An operator setting up a rotary table wants to read its angle at a glance, against marks every 5° on the rim of the turning plate. The plate has a radius of 85 mm; its marks run from 4 to 8 mm above the fixed deck below it, and an M4 thread in that deck lies 99 mm from the plate's axis. Work may overhang the rim from 28 mm above the deck upwards. Coolant and chips wash over the spot, hands and cloths brush past it, and there is no other load; 150 a year.

Reading without parallax means bringing a line close to the marks and level with them. The nose therefore ends 1 mm from the plate's rim. It stands 5 mm high, which leaves the upper 3 mm of the marks in sight above it. A 9 mm nose would also stay far below any overhanging work, but it would end 1 mm above the top of the marks, and so hide the very mark to be read from anyone who looks down at less than 45°. A V-groove 0.4 mm deep along its top is the line; being cut, it can't wash off like paint.

Behind the nose the part drops to a foot 2.5 mm thick, so that the screw's head sits lower than the line and doesn't hide it: an M4 button head, 2.2 mm high, ends at 4.7 mm. On a 4 mm foot it would end at 6.2 mm, above the nose. The hole is 13 mm from the tip, which matches the thread in the deck. Its clearance allows a small shift when the zero is set.

It is milled from 10 mm wide flat bar. Stainless 303 cuts easily and needs no coating in coolant, and tumbling takes off the sharp edges.

CAD program (CadQuery, mm):

```python
"""Index pointer. The origin lies on the deck, under the middle of the nose's tip; the plate's axis is 86 mm from it towards +y."""

import cadquery as cq

CLEARANCE = {3: 3.4, 4: 4.5, 5: 5.5, 6: 6.6, 8: 9, 10: 11, 12: 13.5, 16: 17.5}

RING_MARK_DEEP = 0.4
POINTER_L = 19
POINTER_W = 10
POINTER_FOOT = 2.5  # keeps the screw's head, 2.2 high, below the line
POINTER_NOSE = 7
POINTER_H = 5  # leaves the upper 3 of the plate's marks in sight
POINTER_BOLT = -13

foot = cq.Workplane("XY", origin=(0, -POINTER_L, 0)).box(
    POINTER_W, POINTER_L, POINTER_FOOT, centered=(True, False, False)
)
nose = cq.Workplane("XY", origin=(0, -POINTER_NOSE, 0)).box(
    POINTER_W, POINTER_NOSE, POINTER_H, centered=(True, False, False)
)
mark = (
    cq.Workplane("XZ")
    .polyline([(-RING_MARK_DEEP, POINTER_H), (0, POINTER_H - RING_MARK_DEEP), (RING_MARK_DEEP, POINTER_H)])
    .close()
    .extrude(POINTER_NOSE)
)
bolt_hole = cq.Workplane("XY").center(0, POINTER_BOLT).circle(CLEARANCE[4] / 2).extrude(POINTER_FOOT)

pointer = foot.union(nose).cut(mark).cut(bolt_hole)

result = pointer
```
